- Front structure of a walk-behind tug's frame. It surrounds the drive unit and takes the hitch's pull.
- Datum: floor below the drive axle, on the centre line; x rearward, z up.
- Closed behind by a flat bulkhead at x = 62.
- The drive unit reaches from x = −56 to 56 and z = 74 to 274, and runs out at both sides.
- Hitch on the front face, x = −95: four M8, 66 wide and 30 high, centred at z = 202. It must trim upward by 8 mm.
- Also on that face: a ballast block (M10 at y = ±30, z = 120). Against the inside of the same wall: the 6 mm tabs of two foot guards (M6 at y = ±87, z = 70, 102, 134), which run out at the sides.
- On top: a buzzer, M4 at x = 30, y = 25 and 73.
- A cover above has a front edge rounded at about 40 mm, so a square corner at x = −95, z = 300 won't fit.
- Pull: 600 N forward, at any height from 80 mm below the hitch's centre to 90 mm above it.
- 500 a year, indoors.

One strip can be front wall, floor and roof at once. I bend it from 6 mm S235 plate, 200 mm wide, with three bends, and weld its two ends to the bulkhead. The sides stay open for the drive unit.

The floor lies at z = 45 to 51, which leaves 23 mm under the gear case. The roof's top is at z = 300. Between roof and front wall the plate slopes from x = −40 to the front at z = 248, and so stays inside the cover's rounded edge.

The front wall spans 203 mm between bends. The lowest pull bends it most, with about 58 N·m; across the two hitch slots the section is 1,092 mm³, so the stress is about 54 MPa.

The hitch gets two upright slots, 9 mm wide, instead of four holes. Each takes two screws and lets them rise 8 mm. Guard and ballast holes are clearance holes, since those parts carry the threads; the buzzer's are tapped. The blank is laser-cut, and powder coated with the welded frame.

CAD program (CadQuery, mm):

```python
"""Drive housing."""

import cadquery as cq

SIDES = (-1, 1)  # left, right
PLATE = 6
BEND_R = {6: 8, 5: 5, 4: 4, 3: 3, 2: 2}  # inside radius for each thickness
CLEAR = {3: 3.4, 4: 4.5, 5: 5.5, 6: 6.6, 8: 9, 10: 11}  # clearance holes
FRONT_X, HOUSING_W, HOUSING_Z, KNEE_Z, ROOF_X, ROOF_Z, BULKHEAD_X = -95, 200, 45, 248, -40, 300, 62
BALLAST_Z = 100
BALLAST_H = 40
GUARD_Z = 102
GUARD_PITCH = 32
GUARD_SCREW_Y = 87
ARM_Z = 202

BALLAST_SCREWS = [(s * 30, BALLAST_Z + BALLAST_H / 2) for s in SIDES]
GUARD_SCREWS = [(s * GUARD_SCREW_Y, GUARD_Z + k * GUARD_PITCH) for s in SIDES for k in (-1, 0, 1)]
BUZZER_SCREWS = [(30, 49 + s * 48 / 2) for s in SIDES]
HITCH_SLOTS = [(s * 66 / 2, ARM_Z + 3) for s in SIDES]


def outline(back_x):
    """The closed side view of the housing, with sharp corners."""
    path = [(back_x, ROOF_Z), (ROOF_X, ROOF_Z), (FRONT_X, KNEE_Z), (FRONT_X, HOUSING_Z), (back_x, HOUSING_Z)]
    return cq.Workplane("XZ").polyline(path).close()


# the bent plate: a rounded block, hollowed from the open back
inside = (
    outline(BULKHEAD_X + 20)
    .offset2D(-PLATE, "intersection")
    .extrude(HOUSING_W / 2, both=True)
    .edges("|Y and (not >X)")
    .fillet(BEND_R[PLATE])
)
housing = (
    outline(BULKHEAD_X)
    .extrude(HOUSING_W / 2, both=True)
    .edges("|Y and (not >X)")
    .fillet(BEND_R[PLATE] + PLATE)
    .cut(inside)
)

front = cq.Workplane("YZ", origin=(FRONT_X, 0, 0))
roof = cq.Workplane("XY", origin=(0, 0, ROOF_Z))
housing = (
    housing
    # slots that trim the hitch's height by 10
    .cut(front.pushPoints(HITCH_SLOTS).slot2D(40 + CLEAR[8], CLEAR[8], 90).extrude(PLATE))
    .cut(front.pushPoints(GUARD_SCREWS).circle(CLEAR[6] / 2).extrude(PLATE))
    .cut(front.pushPoints(BALLAST_SCREWS).circle(CLEAR[10] / 2).extrude(PLATE))
    .cut(roof.pushPoints(BUZZER_SCREWS).circle(4 / 2).extrude(-PLATE))
)

result = housing
```
